This cover closes the grease space of a robot's shoulder reducer and centres the motor's mounting ring on it. The pinion must run true to the reducer, so centring matters most.

Datum: the end face of the housing band, z toward the reducer.
- Band: Ø250, bore Ø224, eight M6 threads on Ø236, first at 22.5°.
- Reducer: end face at z 3, Ø134 to Ø160; pilot Ø160 from there to a flange at z 16. Inside Ø134, its carrier turns flush with the end face. Sixteen M8 cap heads stand on the flange, on Ø175, and reach back to z 8.
- Motor ring: seats at z −16 with a Ø60 spigot 4 mm long; six M5 threads on Ø100, first at 0°. An O-ring in its face, Ø110 inside, seals round them against the cover.
- Grease nipple near the bottom of the rim and vent plug near the top, both M6.

Warm grease reaches 0.3 bar and must not get to the band's screws. Motor: 3.2 kg. We build 120 a year.

Two registers decide this part: Ø160 over the reducer's pilot and Ø60 for the motor ring. Both are turned in one chucking from a sawn 6061 disc, so they share an axis.

The rim bears on the band, and a 0.3 mm gap stays at the reducer's end face, so the two seats don't fight. For that, two depths must be held to ±0.1 mm: the band's 40 mm from its end face to the reducer's seat, and the cover's 2.7 mm from the rim's seat to the face at the gap. ISO 2768-m would let the first stray by 0.3 mm and close the gap. An O-ring of 3 mm cord spans that gap in a 2.4 mm space and keeps the grease inside the screw circle. The pressure lifts with only 0.03 N/mm² over Ø150, or 530 N: 66 N for each of eight M6.

The middle is a 6 mm plate behind a Ø142 dish. The ring's screw heads stand in the dish, 8 mm clear of the turning carrier. The 16 mm rim has room for two Ø5 grease ways, drilled radially into the dish.

The model, in OpenSCAD:

```openscad
// Shoulder cover. Centres the motor on the reducer's own pilot, and closes its grease space inside the circle of its screws.
//
// Here z = 0 is the motor ring's seat, and the band's end face lies at z = 16. x is level, and y points down.

$fn = 96;
eps = 0.01;

LEAD_IN = 0.5;
CLEARANCE_M5 = 5.5;
CLEARANCE_M6 = 6.6;
COUNTERBORE_M6 = 11;

CYCLOID_PILOT = 160;
CYCLOID_FLANGE = 37;
GREASE_WAY = 5;
GREASE_THREAD = [6, 8];  // diameter, depth

UPRIGHT_Y = 62;
DRUM_D = 250;
BAND_WIDTH = 46;
COVER_RIM = 16;
COVER_EDGE = 2;
BAND_WEB = 6;
COVER_PLATE = 6;
COVER_BOSS = [172, 23];
COVER_DISH = 142;
COVER_BORE = 60;
COVER_SEAL = [144, 3];  // the O-ring on the reducer's end face
COVER_SEAL_ROOM = 2.4;
COVER_GAP = 0.3;        // the gap that it spans
BAND_Y = UPRIGHT_Y - BAND_WIDTH;
COVER_Y = BAND_Y - COVER_RIM;
CYCLOID_Y = UPRIGHT_Y - BAND_WEB - CYCLOID_FLANGE;
COVER_BOLTS_D = 236;
COVER_BOLTS_SINK = 6.5;
RING_BOLTS_D = 100;

COVER_FACE = CYCLOID_Y - COVER_Y - COVER_GAP;
COVER_STEP = CYCLOID_Y - COVER_Y - COVER_SEAL_ROOM;
COVER_STEP_D = COVER_SEAL[0] + 2 * COVER_SEAL[1];

module on_circle(d, count, start = 0) {
    for (k = [0 : count - 1])
        rotate([0, 0, start + k * 360 / count])
            translate([d / 2, 0, 0])
                children();
}

// A radial way from the rim to the dish, tapped for a nipple or plug.
module grease_port(angle, z) {
    rotate([0, 0, angle])
        translate([DRUM_D / 2 + eps, 0, z])
            rotate([0, -90, 0]) {
                cylinder(d = GREASE_WAY, h = (DRUM_D - COVER_DISH) / 2 + 1 + eps);
                cylinder(d = GREASE_THREAD[0], h = GREASE_THREAD[1] + eps);
            }
}

// The half section, with a lead-in on each outside edge.
module cover_section() {
    c = LEAD_IN;
    polygon([
        [COVER_BORE / 2, c],
        [COVER_BORE / 2 + c, 0],
        [DRUM_D / 2 - COVER_EDGE, 0],
        [DRUM_D / 2, COVER_EDGE],
        [DRUM_D / 2, COVER_RIM - c],
        [DRUM_D / 2 - c, COVER_RIM],
        [COVER_BOSS[0] / 2, COVER_RIM],
        [COVER_BOSS[0] / 2, COVER_BOSS[1] - c],
        [COVER_BOSS[0] / 2 - c, COVER_BOSS[1]],
        [CYCLOID_PILOT / 2 + c, COVER_BOSS[1]],
        [CYCLOID_PILOT / 2, COVER_BOSS[1] - c],
        [CYCLOID_PILOT / 2, COVER_FACE],
        [COVER_STEP_D / 2 + c, COVER_FACE],
        [COVER_STEP_D / 2, COVER_FACE - c],
        [COVER_STEP_D / 2, COVER_STEP],
        [COVER_DISH / 2 + c, COVER_STEP],
        [COVER_DISH / 2, COVER_STEP - c],
        [COVER_DISH / 2, COVER_PLATE],
        [COVER_BORE / 2 + c, COVER_PLATE],
        [COVER_BORE / 2, COVER_PLATE - c]
    ]);
}

module cover() {
    difference() {
        rotate_extrude($fn = 360) cover_section();

        // Band screws, with their heads sunk in the seat's side
        on_circle(COVER_BOLTS_D, 8, 22.5) {
            translate([0, 0, -eps])
                cylinder(d = CLEARANCE_M6, h = COVER_RIM + 2 * eps);
            translate([0, 0, -eps])
                cylinder(d = COUNTERBORE_M6, h = COVER_BOLTS_SINK + eps);
        }

        // Motor ring screws
        on_circle(RING_BOLTS_D, 6)
            translate([0, 0, -eps])
                cylinder(d = CLEARANCE_M5, h = COVER_PLATE + 2 * eps);

        // Grease inlet and vent
        for (angle = [100, 260])
            grease_port(angle, COVER_PLATE + 3);
    }
}

cover();
```
